- One of two equal landing skids of a 307 g drone; the second is the same piece turned by 180°. 100,000 a year.
- Datum: floor under the body's centre, z upwards, x towards this skid.
- Belly: flat at z = 46, with 2.15 mm holes at (20.8, ±38) and 1.35 mm pilots, 6.5 mm deep and open at the top, at (25.5, ±38).
- Load: 1.5 N standing; the whole 3.0 N and the shock when a tilted landing catches one skid.
- The battery door swings down on its two hooks, slides 2.2 mm off them, then drops, and must pass: on its way it reaches x = 32 within 33 mm either side of y = 0, and x = 38 within 20 mm.
- Lands on floors and short grass. It should stand without rocking, and bend sooner than snap.

A beginner's landing is a shock, so the skid is a spring. In PP, two bowed legs, 2.3 mm thick at the floor, run from the belly out to a runner at x = 51.5. They flex outwards on landing, and the wide stance resists tipping.

The runner is 5.4 mm wide, 3 mm thick and 72 mm long. Its middle arches up by 7 mm, so it touches only at its two heels. With two skids the drone stands on four short contacts, and a slight bump under an arch doesn't rock it.

Each leg ends in a foot 2.5 mm thick under the belly. A peg at x = 20.8 stops the foot turning about its single 1.7 mm screw at x = 25.5. The feet stay at y = ±38, and the legs lean inwards only from x = 29 on, which leaves the door room to drop between them.

Legs and runner draw straight up and down, so the mould needs no slide.

The model, in CadQuery:

```python
"""Skid. Origin on the floor under the body's centre: an arched runner, two bowed legs and two feet."""

import math
import cadquery as cq

DRAFT = 1.0
BELLY_Z = 46
CLEAR_D = 1.9
PEG_D = 2
SKID_X, SKID_W, SKID_H, SKID_HALF, SKID_ARCH, SKID_ARCH_HALF, SKID_LEG_T = 51.5, 5.4, 3, 36, 7, 27, 2.3
SKID_FOOT_Y, SKID_FOOT_T, SKID_SCREW_X, SKID_PEG_X, SKID_KNEE_X = 38, 2.5, 25.5, 20.8, 29
SKID_BOW = (41, 24)


def tan(degrees):
    return math.tan(math.radians(degrees))


SKID_LINE = [(SKID_KNEE_X, BELLY_Z - SKID_FOOT_T), SKID_BOW, (SKID_X - SKID_W / 2 - 0.4, 0)]  # inner side of a leg


def runner_arch(z):
    """Points of the runner's arch from the side, at height z over its heels."""
    return [(SKID_ARCH_HALF * i / 2, z + SKID_ARCH * math.cos(i * math.pi / 4) ** 2) for i in range(-2, 3)]


def skid_leg():
    """The leg on the +y side, with its foot, peg and screw hole."""
    (x0, z0), (x1, z1), (x2, _) = SKID_LINE
    heel, bottom_y = SKID_PEG_X - 3.4, SKID_HALF - 5.5

    def plan(z):
        d = z * tan(0.6)
        spine = [(heel + d, SKID_FOOT_Y, 3.6), (x0, SKID_FOOT_Y, 3.6), (SKID_X + 2, bottom_y, 2.7)]
        points = [(x, y - w + d) for x, y, w in spine] + [(x, y + w - d) for x, y, w in spine[::-1]]
        sketch = cq.Sketch().polygon(points + points[:1]).vertices("<X").fillet(3 - d).reset()
        return sketch.moved(cq.Location((0, 0, z)))

    outline = cq.Workplane("XY").placeSketch(plan(0), plan(BELLY_Z)).loft(ruled=True)
    peg = (
        cq.Workplane("XY", origin=(SKID_PEG_X, SKID_FOOT_Y, BELLY_Z))
        .circle((PEG_D - 0.15) / 2 + 2 * tan(2))
        .extrude(2, taper=2)
    )
    screw = (
        cq.Workplane("XY", origin=(SKID_SCREW_X, SKID_FOOT_Y, z0))
        .circle(CLEAR_D / 2)
        .extrude(SKID_FOOT_T)
    )
    return (
        cq.Workplane("XZ")
        .moveTo(x0, z0)
        .threePointArc((x1, z1), (x2, 0))
        .lineTo(x2 + SKID_LEG_T, 0)
        .threePointArc((x1 + SKID_LEG_T, z1 + 0.8), (x0 + 1.4, BELLY_Z))
        .lineTo(heel - 1, BELLY_Z)
        .lineTo(heel - 1, z0)
        .close()
        .extrude(SKID_FOOT_Y + 5, both=True)
        .intersect(outline)
        .union(peg)
        .cut(screw)
    )


reach = SKID_HALF + 1
low, high = runner_arch(0), runner_arch(SKID_H)[::-1]

# The runner from the side: flat at both ends, arched between
runner = (
    cq.Workplane("YZ", origin=(SKID_X, 0, 0))
    .moveTo(-reach, 0)
    .lineTo(*low[0])
    .spline(low[1:], tangents=[(1, 0), (1, 0)], includeCurrent=True)
    .lineTo(reach, 0)
    .lineTo(reach, SKID_H)
    .lineTo(*high[0])
    .spline(high[1:], tangents=[(-1, 0), (-1, 0)], includeCurrent=True)
    .lineTo(-reach, SKID_H)
    .close()
    .extrude(SKID_W, both=True)
)
pad = (
    cq.Workplane("XY", origin=(SKID_X, 0, 0))
    .slot2D(2 * SKID_HALF, SKID_W, 90)
    .extrude(SKID_ARCH + SKID_H + 1, taper=DRAFT)
)

leg = skid_leg()
result = runner.intersect(pad).union(leg).union(leg.mirror("XZ"))
```
